A connector's hinged cover must swing shut by itself from 160° open, however the connector lies. Cover and arm weigh an estimated 0.1 kg, centred up to 65 mm from the hinge. Opening it may take 20 N at most at the rim, 113 mm out.

The spring goes round the 4 mm hinge pin; take all sizes from the pin's axis and the middle of its length. The arm's cheeks leave 41.8 mm along the pin, and the connector's barrel comes within 15 mm of the axis. One end of the spring rests on the barrel between two ribs 2.1 mm apart: 19 mm to one side, 19.9 mm inwards and 14.5 mm towards the rear. The other end pushes on a web across the arm, which lies 9.5 mm outwards and 18.6 mm forwards when shut. Expect rain. We build 5,000 connectors a year, with one spring in each.

Weight pulls the cover open with at most 0.1 x 9.81 x 65 = 64 N mm, so the spring must exceed that when shut and still be light when open. I bend a torsion spring from stainless spring wire, which stands rain.

With 1.5 mm wire, an 8 mm mean diameter and 20 turns, the rate is 190,000 x 1.5⁴ / (10.8 x 8 x 20) = 557 N mm a turn, or 1.55 per degree. Fitted with 60° of preload it gives 93 N mm shut. At 160° it gives 340 N mm, or 3 N at the rim. The wire then carries about 1,200 MPa at the inside of the coil. Ten turns would double that, and the spring would set.

Fitted and shut, the spring has 178° between its legs. Wound to that shape it would have no preload, and the cover could hang up to 64 / 1.55 = 41° open. So the program draws it free, as the winder makes it: 60° less, which is 19.83 turns and 118° between the legs.

The coil is 6.5 mm inside, clear of the pin, and at a pitch of 1.9 mm fits between the cheeks. The 29 mm leg reaches some 9 mm past the web and cannot slip off.

CAD program (build123d, mm):

```python
"""Cap spring, free, as it is made; fitted with the cover shut, it is wound 60° more.

Z runs along the pin's axis. Its zero is at the barrel leg's end of the coil, 19 mm from the middle of the pin.
The barrel's leg points to -Y, which on the connector is inwards and towards the rear.
"""

from math import cos, radians, sin
from build123d import *

SPRING_D = 1.5
SPRING_R = 4
SPRING_PITCH = 1.9
SPRING_TURNS = 20
SPRING_PRELOAD = 60  # degrees, wound on in fitting
SPRING_IN, SPRING_OUT, SPRING_LEG, SPRING_ARM_LEG = 42, 40, 24, 29
SPRING_WRAP = 360 * SPRING_TURNS + SPRING_OUT - SPRING_IN - SPRING_PRELOAD


def polar(r, angle, z=0):
    return Vector(r * cos(radians(angle)), r * sin(radians(angle)), z)


def spring_path():
    """Along Z from the housing's leg to the arm's."""
    with BuildLine() as path:
        Line((SPRING_R, -SPRING_LEG), (SPRING_R, 0))
        coil = Helix(SPRING_PITCH, SPRING_PITCH * SPRING_WRAP / 360, SPRING_R)
        Line(coil @ 1, coil @ 1 + polar(SPRING_ARM_LEG, 90 + SPRING_WRAP))
    return path.wire()


path = spring_path()
d = SPRING_D

with BuildPart() as bent:
    with BuildSketch(Plane(path @ 0, z_dir=path % 0)):
        Circle(d / 2)
    sweep(path=path)

result = bent.part
```
